- Gives the first segment of a short prosthetic finger its grip on handles and bottles.
- Seat: a flat floor in the cast aluminium segment, 8.6 mm wide between two low walls. The floor lies 0.6 mm under the segment's palm face.
- Along the finger, from the knuckle axis, the seat starts at 13.8 mm. The pad must end by 26.5 mm to leave the middle joint free. From 25 mm on, a slot 3 mm wide runs through the middle of the floor, and the finger's link moves behind it.
- Load: 38 N pressed squarely on it by a handle, with some sliding.
- Skin grease, sweat, dust.
- 1,000 a year, two to a hand.

A plain flat pad is enough, so it is die cut from 1 mm NBR sheet, which stands skin grease, and bonded to the seat. A mould would add nothing to a shape of one thickness.

The floor lies 0.6 mm deep, so 1 mm of rubber stands 0.4 mm proud. The handle meets rubber before metal, while the low walls still guard the pad's long edges against peeling.

It is 8.4 mm wide, 0.1 mm clear of each wall, and 12.7 mm long, which fills the permitted length. It may be no longer, so the length is ordered as 12.7 +0/−0.5 mm. Its last 1.5 mm bridge the slot; the adhesive goes thinly on the floor and not on the pad, so that none is carried over the slot to the link. A round handle bears only on a strip across it. One of 30 mm diameter sinks in by an estimated 0.13 mm, well short of the metal, and touches about 4 mm of the length: 38 N on 34 mm² is 1.1 MPa, which NBR bears. The corners have a 0.5 mm radius.

The model, in FreeCAD:

```python
"""Short finger pad. The origin is on the bonded face, in the middle of the end nearest the knuckle, 13.8 from the knuckle axis; y runs toward the fingertip, z out of the seat."""

import FreeCAD as App
import Part
from FreeCAD import Vector

SHORT = 36
PAD_W = 8.4
PAD_T = 1
PAD_START = 13.8
PAD_SHORT_OF = 9.5

length = SHORT
top = length - PAD_SHORT_OF - PAD_START

pad = Part.makeBox(PAD_W, top, PAD_T, Vector(-PAD_W / 2, 0, 0))
corners = [e for e in pad.Edges if e.BoundBox.ZLength > PAD_T / 2]
result = pad.makeFillet(0.5, corners)
Part.show(result)
```
